A hoist arm lifts a plating frame with three downward tubes, each with a V-shaped shoe at its foot. Caps close the tubes' open ends: three feet and two tops.

- The tubes are 60 × 40 mm outside, with 3 mm walls and 6 mm corner radii.
- Each shoe is a 50 × 50 × 5 mm steel angle lying like a V, with its length along the tube's 60 mm side. It is welded to the cap at the foot.
- The most heavily loaded shoe carries half of a 100 kg load, 0.49 kN, as far as 90 mm from the tube's centre. That puts 44 N m into the joint.
- The tubes hang over the baths, so fumes and rinse water must stay out.
- One piece should serve all five places; 100 a year.

A plate with the tube's own outline, 60 × 40 mm with 6 mm corners, closes the end and can be welded all round. It is laser-cut from 4 mm S235, tumbled to take off the burr, and painted with the arm.

At the foot the same outline does a second job. The cap's two long edges, 40 mm apart, rest on the inner faces of the V. That alone doesn't level it: in a right-angled V the cap can rock with both edges still touching, and each degree of tilt shifts its middle 0.35 mm sideways. So a jig must hold the shoe true to the tube while it is tacked. The two long edges lie directly under the tube's walls. The load goes from the shoe through the edge into the wall, and the middle of the plate is hardly bent, which is why 4 mm is enough.

Two 3 mm welds along the 48 mm straight edges carry the 44 N m: 44,000 / (2 × 3 × 48² / 6) = 19 MPa.

With no holes and no handed features, it fits tops and feet alike.

CAD program (CadQuery, mm):

```python
"""Pick up cap."""

import cadquery as cq

COVER_T = 4
PICK = (60, 40, 3)  # w, h, wall: cold-formed hollow section, corner radius 2 x wall

w, h, wall = PICK
t = COVER_T
corner = 2 * wall

result = cq.Workplane("XY").rect(w, h).extrude(t).edges("|Z").fillet(corner)
```
